The code disc of a motor encoder, read across a 0.15 mm gap, turns on this part at up to 3,000 rpm. Taking the front face of its first bearing as zero, two 686 bearings (6 bore, inner ring 8.2 over its rim) fill 0 to 5 and 5.8 to 10.8 with a spacer between, and the disc's hub, bored 6.03 for glue, fills 10.8 to 16.5; in front, the housing has an 11 mm hole for the first 1.5 mm, and a coupling disc begins at 3.2 with a slot 2.94 wide and 2.8 deep, which must drive this part without play. The load is little more than the bearings' drag, and the yearly need is 5,000.

Any wobble here shows directly in the reading, so bearings and hub share one ground journal, 6.005 across, a light press in the inner rings. The rest is turned from 303 stainless bar, which cuts freely and needs no plating that would upset the fit.

In front of the journal stands a collar 7.6 across and 0.5 long. It is smaller than the inner ring's 8.2 rim, so it pushes on that ring alone. The 9 mm head in front of the collar is thereby kept 0.5 off the outer ring, and it clears the 11 mm hole by 1 mm all round.

The head ends in a milled tongue, 3 wide and 2.8 long, which enters the 2.94 slot with 0.06 of grip. Its shoulder lies 2.9 from the bearing and so leaves 0.3 to the coupling. A 0.4 lead-in at the far end starts the bearings and the hub.

The model, in build123d:

```python
"""Encoder spindle. Z points forward, to the coupling; the front face of the first bearing, the brief's zero, lies at Z = -110.5."""

from build123d import *

LEAD_IN = 0.4
TAIL_Z = -100
TONGUE_W = 3
TONGUE_L = 2.8
COUPLING_L = 7
COUPLING_GAP = 0.3
SMALL_BEARING, SMALL_BEARING_Z = (6, 13, 5, 8.2), -110.5  # a pair of 686
SMALL_WAVE = (12.6, 10, 0.2, 0.8)  # 1.2 high when free; it spreads the outer rings with 15 N while their glue sets
SPINDLE_HEAD_D, SPINDLE_COLLAR_D, SPINDLE_COLLAR_L = 9, 7.6, 0.5
SPINDLE_FIT = 0.005
HUB_FLANGE_T = 1.5
HUB_PILOT_H = 1.2
TURN_MAGNET = (12, 8, 2.5)  # outside, bore, height
COUPLING_Z = TAIL_Z - COUPLING_GAP
SPINDLE_HEAD_Z = COUPLING_Z - COUPLING_L - COUPLING_GAP
SPACER_Z = SMALL_BEARING_Z - SMALL_BEARING[2]
HUB_Z = SPACER_Z - SMALL_WAVE[3] - SMALL_BEARING[2]
DISC_Z = HUB_Z - SPINDLE_COLLAR_L - HUB_FLANGE_T
HUB_END_Z = DISC_Z - HUB_PILOT_H - TURN_MAGNET[2]
UP = (Align.CENTER, Align.CENTER, Align.MIN)


def half_section(*points):
    """A profile of (radius, station) points, to be revolved about Z; a third number rounds that corner."""
    with BuildSketch(Plane.XZ) as profile:
        with BuildLine():
            Polyline(*[point[:2] for point in points], close=True)
        make_face()
        for r, z, radius in (point for point in points if len(point) == 3):
            fillet(profile.vertices().sort_by_distance((r, z, 0))[0], radius)
    return profile.sketch


def spindle_outline(stock=0):
    head, collar, r = SPINDLE_HEAD_D / 2, SPINDLE_COLLAR_D / 2, (SMALL_BEARING[0] + SPINDLE_FIT) / 2 + stock
    under = SMALL_BEARING_Z + SPINDLE_COLLAR_L
    return [(0, SPINDLE_HEAD_Z + TONGUE_L), (head, SPINDLE_HEAD_Z + TONGUE_L), (head, under), (collar, under), (collar, SMALL_BEARING_Z), (r, SMALL_BEARING_Z),
            (r, HUB_END_Z + LEAD_IN), (r - LEAD_IN, HUB_END_Z), (0, HUB_END_Z)]


with BuildPart() as spindle:
    revolve(half_section(*spindle_outline()), Axis.Z)
    with Locations(*[(side * (TONGUE_W + SPINDLE_HEAD_D) / 2, 0, SPINDLE_HEAD_Z) for side in (1, -1)]):
        Box(SPINDLE_HEAD_D, 2 * SPINDLE_HEAD_D, TONGUE_L, align=UP, mode=Mode.SUBTRACT)

result = spindle.part
```
